Five of these go into each prosthetic hand, 600 a year: the first segment of a digit, which carries its own drive. Take the knuckle's axis as datum, with x toward the tip and y toward the back.

A 3 mm knuckle pin carries a fixed worm wheel, 17 mm across with a 4.7 mm wide hub, in a fork 8.3 mm wide inside. The worm, 8.2 mm across, lies at y = 11.05, centred over the axis. Its 10 mm gearmotor screws in by an M9 x 0.5 nose between x = 6.5 and 9 and ends at 39. Behind the worm sits an 8 mm thrust bearing. The tip turns on a 2.45 mm pin at (45.5, 12.05) and is 8.9 mm wide. Links pass 6.1 mm from the middle on both sides.

It turns up to 90 degrees between stops on the fork. When it is closed, the fork's floor lies at y = -4, and the 2 mm pin that keys the wheel to the fork crosses the fork at (0, -3.9); the prongs must clear that pin. It bears 56 N at x = 36, and 3 Nm when its clutch slips.

Motor, worm and bearing must share one line, or the worm binds. I mill the housing from 7075-T6 and cut the seats of motor and bushes from one end.

The links allow 12.2 mm, so the body is 12 mm wide. That leaves 1 mm beside the motor. Round the worm the body narrows to a 10.2 mm barrel. Two prongs, 1.7 mm thick, straddle the wheel and run on the knuckle pin. When the clutch slips, the worm pushes with 3 / 0.00753, about 400 N; shared by both prongs that is about 48 MPa on the pin's chamfered bores.

The stops cost no extra parts: the barrel's underside meets the fork when the digit is open, and heels on the prongs meet it when closed. Two ears hold the tip's pin. They are 1.5 mm thick at most: the motor's bore runs out through them and leaves 1.1 mm at the pin's axis and 1 mm just below it, and the body's rounding leaves 1.1 mm at their back edge over the pin. A 1.5 mm groove in the palm side takes the motor's lead. The surface is hard anodised, also in the holes where pins run; the drive's seats are plugged.

The model, in CadQuery:

```python
"""Finger housing. Open, the barrel's underside stops on the fork's shoulder; closed, the prongs' heels stop on the fork's floor."""

import math
import cadquery as cq

CENTRES = 11.05
WHEEL_HUB_W = 4.7
KEY_PIN_D = 2
WORM_HALF = 3.2
PIVOT_D = 3
JOINT_PIN_D = 2.5
PLAY = 0.05
END_PLAY = 0.1
LEAD_IN = 0.3
BUSH_D = 4.5
BUSH_FLANGE_T = 0.5
THRUST_BEARING = (3, 8, 3.5)
CHAMBER_D, CHAMBER_END, WEB_T = 8.5, -WORM_HALF - END_PLAY - BUSH_FLANGE_T, 2
THRUST_SEAT, THRUST_SEAT_D = CHAMBER_END - WEB_T, THRUST_BEARING[1] + 2 * PLAY
MOTOR_D, MOTOR_FACE, MOTOR_END = 10, 9, 39
NOSE_D = 9
NOSE_PITCH = 0.5
NOSE_TAP = 6.3
FINGER_W, BARREL_D, PRONGS_W, BARREL_END, TUBE_START = 12, 10.2, 8.2, -11.2, 8.5
TUBE_PALM, TUBE_BACK, TUBE_ROUND = CENTRES - 6.5, CENTRES + 6, 4
BARREL_PALM = CENTRES - BARREL_D / 2
PRONG_R, HEEL, EAR_R, EAR_GAP, CORNER_R = 2.8, (3.4, 5.5), 2.8, 9, 2
SLOT_W, SLOT_L, SLOT_FLOOR, SLOT_CORNER = WHEEL_HUB_W + END_PLAY, 14.4, 7.8, 1.55
JOINT = (45.5, CENTRES + 1)
GROOVE_Z, GROOVE_W, GROOVE_DEPTH, GROOVE_START, GROOVE_DROP, GROOVE_WELL = 3.2, 1.5, 1.3, 12, 33.5, CENTRES - 2.8
FORK_FLOOR = 4


def polar(radius, angle):
    return radius * math.cos(math.radians(angle)), radius * math.sin(math.radians(angle))


def wrap(circles):
    """A sketch drawn anticlockwise round circles (x, y, radius): 0 is a corner, a negative radius a hollow."""
    normals = [math.degrees(math.atan2(b[1] - a[1], b[0] - a[0]) - math.acos((a[2] - b[2]) / math.dist(a[:2], b[:2]))) for a, b in zip(circles, [*circles[1:], circles[0]])]

    def on(circle, angle):
        dx, dy = polar(circle[2], angle)
        return circle[0] + dx, circle[1] + dy

    sketch = cq.Workplane("XY").moveTo(*on(circles[0], normals[-1]))
    for k, circle in enumerate(circles):
        before, after = normals[k - 1], normals[k]
        if circle[2]:
            turn = (after - before) % 360 - 360 * (circle[2] < 0)
            sketch = sketch.threePointArc(on(circle, before + turn / 2), on(circle, after))
        sketch = sketch.lineTo(*on(circles[(k + 1) % len(circles)], after))
    return sketch.close()


def oblong(x0, x1, y0, y1, width):
    """A block from corner to corner in X and Y, centred on Z."""
    return cq.Workplane("XY").box(x1 - x0, y1 - y0, width, centered=(False, False, True)).translate((x0, y0, 0))


def hole(origin, way, *steps, lead_in=0):
    """A hole down from a face at origin that looks way, in steps (diameter, depth), with a 45 degree mouth."""
    tops = [0, *(depth for _, depth in steps)]
    wall = [p for (d, depth), top in zip(steps, tops) for p in ((d / 2, -top), (d / 2, -depth))]
    mouth = steps[0][0] / 2 + lead_in
    wall[:1] = [(mouth, 1), (mouth, 0), (wall[0][0], -lead_in)] if lead_in else [(mouth, 1)]
    tool = cq.Workplane("XZ").polyline([(0, 1), *wall, (0, -tops[-1])]).close().revolve(360, (0, 0), (0, 1))
    place = cq.Location(cq.Plane(origin=origin, normal=way))
    return cq.Workplane(obj=tool.val().moved(place))


def drive_bores(body, mouth):
    """Seats for gearmotor, nose bush, worm and tail bush, and behind their web the thrust bearing's."""
    return (
        body
        .cut(hole((mouth, CENTRES, 0), (1, 0, 0), (MOTOR_D, mouth - MOTOR_FACE)))
        .cut(hole((MOTOR_FACE, CENTRES, 0), (1, 0, 0), (NOSE_D, MOTOR_FACE - NOSE_TAP), (CHAMBER_D, MOTOR_FACE - CHAMBER_END), lead_in=NOSE_PITCH / 2))
        .cut(hole((CHAMBER_END, CENTRES, 0), (1, 0, 0), (BUSH_D, WEB_T + 1), lead_in=LEAD_IN / 2))
        .cut(hole((BARREL_END, CENTRES, 0), (-1, 0, 0), (THRUST_SEAT_D, THRUST_SEAT - BARREL_END), lead_in=LEAD_IN))
    )


def wheel_window(body):
    """The gap for the wheel, and the window through which it meshes."""
    window = oblong(-SLOT_L / 2, SLOT_L / 2, SLOT_FLOOR - 15, SLOT_FLOOR, SLOT_W).edges("|Y").fillet(SLOT_CORNER)
    gap = oblong(BARREL_END - CORNER_R, TUBE_START, BARREL_PALM - 15, BARREL_PALM, SLOT_W).edges("|Y").fillet(SLOT_CORNER)
    return body.cut(window).cut(gap)


def barrel():
    """The worm's round barrel on the narrower stock of the prongs."""
    length = TUBE_START - BARREL_END
    stock = cq.Workplane("YZ", origin=(BARREL_END, 0, 0)).rect(2 * CENTRES, PRONGS_W).extrude(length)
    return (
        cq.Workplane("YZ", origin=(BARREL_END, CENTRES, 0))
        .circle(BARREL_D / 2)
        .extrude(length)
        .union(stock)
        .edges("|X")
        .filter(lambda e: 0 < e.Center().y < CENTRES)
        .fillet(CORNER_R + 0.1)
    )


half, neck = FINGER_W / 2, TUBE_PALM - CORNER_R
tube = oblong(TUBE_START, TUBE_START + JOINT[0], 0, TUBE_BACK, FINGER_W).edges("|X and >Y").fillet(TUBE_ROUND)
side = [(BARREL_END - 1, BARREL_PALM, 0), (-PRONG_R - CORNER_R, BARREL_PALM - CORNER_R, -CORNER_R), (0, 0, PRONG_R), (KEY_PIN_D / 2 + END_PLAY, -PRONG_R - CORNER_R, -CORNER_R), *((x, -FORK_FLOOR, 0) for x in HEEL),
        (TUBE_START, neck, -CORNER_R), (MOTOR_END, TUBE_PALM, 0), (MOTOR_END + CORNER_R, CENTRES - 2.1, -CORNER_R), (*JOINT, EAR_R), (MOTOR_END, TUBE_BACK + 0.5, 0), (BARREL_END - 1, TUBE_BACK + 0.5, 0)]
part = barrel().union(tube).intersect(wrap(side).extrude(FINGER_W, both=True))
part = drive_bores(part, JOINT[0] + EAR_R)
part = wheel_window(part)
part = part.cut(oblong(MOTOR_END, 50, 0, 20, EAR_GAP))  # between the ears
for start, floor in ((GROOVE_START, TUBE_PALM + GROOVE_DEPTH), (GROOVE_DROP, GROOVE_WELL)):  # way for the motor's lead
    part = part.cut(
        cq.Workplane("XZ", origin=(0, floor, 0))
        .center((start + MOTOR_END + 1) / 2, GROOVE_Z)
        .slot2D(MOTOR_END + 1 - start, GROOVE_W)
        .extrude(floor)
    )
for way in (1, -1):
    part = part.cut(hole((0, 0, way * PRONGS_W / 2), (0, 0, way), (PIVOT_D + PLAY, PRONGS_W / 2), lead_in=LEAD_IN))
part = part.cut(hole((*JOINT, half), (0, 0, 1), (JOINT_PIN_D, FINGER_W + 1), lead_in=LEAD_IN / 3))

result = part
```
